The front end of a gripper's cylinder carries the hinge of its finger. Datum: the tube's front end face and axis.

- Tube: 17.2 mm mouth 4 mm deep, then M17 x 0.75 to 10 mm; a 15.5 x 1 O-ring seals in the mouth.
- Hinge pin: 2.5 x 19.8 mm, 15.5 mm ahead and 7.5 mm above the axis, fixed here. It is pulled forward with 222 N.
- Finger: an 11.8 mm wide heel sweeps 13.8 mm round the hinge, through 95° from behind and below. Its 20 mm wide plate starts 3.3 mm from the hinge.
- Piston stem: 9.85 mm, with 27 N of side load. Its nose moves from 7.5 mm behind the datum to 9.2 mm ahead. A 5 mm wide link in it tilts down by 11°.
- The piston's 12.5 mm shoulder stops here, 17 mm behind the datum.
- A 15 mm spring of 1 mm wire bears 9 mm behind it.
- A 20 mm clamp must slide up to 9 mm ahead.
- 1,500 a year, greased, 5 to 60 °C.

I turn spigot, collar and guide in one piece of 6061 bar, so the stem runs true to the tube, then mill the front to a 20 mm square. The 9 mm collar matches the tube's 19.96 mm, so the clamp rides onto it.

The ears stand 12 mm apart and are 4 mm thick; the pin presses on them with 222 / (2 x 4 x 2.5) = 11 MPa. Their top front corners have a 2 mm radius. Left square they would reach 3.5 mm from the hinge and catch the finger's plate at 3.3 mm. The heel swings in a pocket with a floor instead of a slot cut right through, which leaves the ears joined below the hinge.

An 18 mm long, 10 mm guide takes the stem's side load and widens to 11.5 mm in front, where the link dips. Behind the thread, a 12.5 mm pilot centres the spring, and its end is the piston's stop. The pin's seat is reamed only 0.01 mm under size, because the metal round it is thin; retaining compound does the rest.

The part in CadQuery (millimetres):

```python
"""Head. The origin lies on the axis at the back of the square block, 9 mm ahead of the tube's front end face; x points forward, z up."""

import cadquery as cq

CLAMP_BORE = 20  # 20 H8, the standard size of end-of-arm clamps
EDGE = 0.3  # broken edges and lead-ins
SEAM = 0.15  # edges where tube and head meet
BEVEL = 0.2  # edges of the head's block and of the finger's sides
TOOL_NOSE = 0.4  # radius at turned shoulders
PRESS = 0.01  # the hinge pin's seat is reamed this much under, all that the thin ears bear; retaining compound secures the pin
TUBE_D = CLAMP_BORE - 0.04
END_THREAD = 17
MOUTH_D = 17.2
SPIGOT_L = 9
REGISTER_D, REGISTER_L = MOUTH_D - 0.04, 2  # a plain land that fits the tube's mouth
GLAND_D, GLAND_W = 15.6, 1.5  # thread relief and O-ring groove in one
GLAND_END = REGISTER_L + GLAND_W
THREAD_CHAMFER = 0.6
COLLAR_L = 9
BLOCK_W, BLOCK_L, BLOCK_R = 20, 9, 2
EAR_GAP, EAR_R, NOTCH_X, NOTCH_R = 12, 2, 2.8, 0.5
HINGE_X, HINGE_Z, HINGE_D = 6.5, 7.5, 2.5
POCKET_X, POCKET_TOP, POCKET_BOTTOM, POCKET_R = 1, 8.8, -8.6, 2.3  # the heel swings in it, and while the finger is open its walls keep in the pin that joins heel and link
CAVITY_X, CAVITY_H = -5, 15.4  # the pocket's deeper part, inside the collar
GUIDE_D = 10  # guides the piston's stem, and keeps the link's pin in it until that pin comes out in front
FLARE_D, FLARE_L = 11.5, 3  # the guide widens at its front, where the link dips
PILOT_D, PILOT_L, PILOT_LEAD_IN = 12.5, 8, 1  # centres the spring and stops the piston
HEAD_END = -COLLAR_L - SPIGOT_L - PILOT_L


def rounded_rect(width, height, radius):
    return cq.Sketch().rect(width, height).vertices().fillet(radius)


def spigot_corners(shoulder, way):
    """Half section of a threaded spigot, from its shoulder to its end; way is +1 or -1 along x."""
    r, register, gland = END_THREAD / 2, REGISTER_D / 2, GLAND_D / 2
    steps = [(0, register), (REGISTER_L, register), (REGISTER_L, gland), (GLAND_END, gland), (GLAND_END, r - EDGE), (GLAND_END + EDGE, r),
             (SPIGOT_L - THREAD_CHAMFER, r), (SPIGOT_L, r - THREAD_CHAMFER)]
    return [(shoulder + way * x, y) for x, y in steps]


r, pilot, guide, flare = TUBE_D / 2, PILOT_D / 2, GUIDE_D / 2, FLARE_D / 2
# The square that the block is milled to, bevelled in front and rounded over the ears
side = (
    cq.Workplane("XY", origin=(HEAD_END, 0, -BLOCK_W))
    .box(BLOCK_L - HEAD_END, 2 * BLOCK_W, 1.5 * BLOCK_W, centered=(False, True, False))
    .edges(">X and >Z").fillet(EAR_R)
)
block = (
    cq.Workplane("YZ", origin=(HEAD_END, 0, 0))
    .rect(BLOCK_W, BLOCK_W)
    .extrude(BLOCK_L - HEAD_END)
    .edges("|X and >Z").fillet(EDGE)
    .edges("|X and <Z").fillet(BLOCK_R)
    .faces(">X").edges().chamfer(BEVEL)
    .intersect(side)
)

# Turned blank: block, collar, threaded spigot and spring pilot, with the stem's guide and its flare
head = (
    cq.Workplane("XY")
    .moveTo(BLOCK_L, flare)
    .lineTo(BLOCK_L, BLOCK_W)
    .lineTo(0, BLOCK_W)
    .lineTo(0, r + TOOL_NOSE)
    .tangentArcPoint((-TOOL_NOSE, -TOOL_NOSE))
    .polyline([(-COLLAR_L + SEAM, r), (-COLLAR_L, r - SEAM),
               *spigot_corners(-COLLAR_L, -1), (HEAD_END + PILOT_L, pilot), (HEAD_END + PILOT_LEAD_IN, pilot), (HEAD_END, pilot - EDGE),
               (HEAD_END, guide + EDGE), (HEAD_END + EDGE, guide), (CAVITY_X - FLARE_L, guide), (CAVITY_X, flare)], includeCurrent=True)
    .close()
    .revolve(360, (0, 0, 0), (1, 0, 0))
    .intersect(block)
)

# Pocket that the heel retreats into, in two depths
cavity = (
    cq.Workplane("YZ", origin=(CAVITY_X, 0, 0))
    .placeSketch(rounded_rect(EAR_GAP, CAVITY_H, POCKET_R))
    .extrude(BLOCK_L - CAVITY_X)
)
pocket = (
    cq.Workplane("YZ", origin=(POCKET_X, 0, (POCKET_TOP + POCKET_BOTTOM) / 2))
    .placeSketch(rounded_rect(EAR_GAP, POCKET_TOP - POCKET_BOTTOM, POCKET_R))
    .extrude(BLOCK_L)
)
# Notch between the ears, and a lead-in round pocket and notch
notch = (
    cq.Workplane("XY", origin=(NOTCH_X + BLOCK_L / 2, 0, 0))
    .placeSketch(rounded_rect(BLOCK_L, EAR_GAP, NOTCH_R))
    .extrude(BLOCK_W)
)
lead_in = (
    cq.Workplane("ZY", origin=(BLOCK_L, 0, POCKET_BOTTOM + BLOCK_W))
    .placeSketch(rounded_rect(2 * (BLOCK_W + EDGE), EAR_GAP + 2 * EDGE, POCKET_R + EDGE))
    .extrude(EDGE, taper=45)
)
head = head.cut(cavity).cut(pocket).cut(notch).cut(lead_in)

# Hinge pin, tight in both ears
for plane, y in (("ZX", BLOCK_W / 2), ("XZ", -BLOCK_W / 2)):
    head = (
        head.copyWorkplane(cq.Workplane(plane, origin=(HINGE_X, y, HINGE_Z)))
        .cskHole(HINGE_D - PRESS, HINGE_D + 2 * EDGE, 90, depth=BLOCK_W / 2)
    )

result = head
```
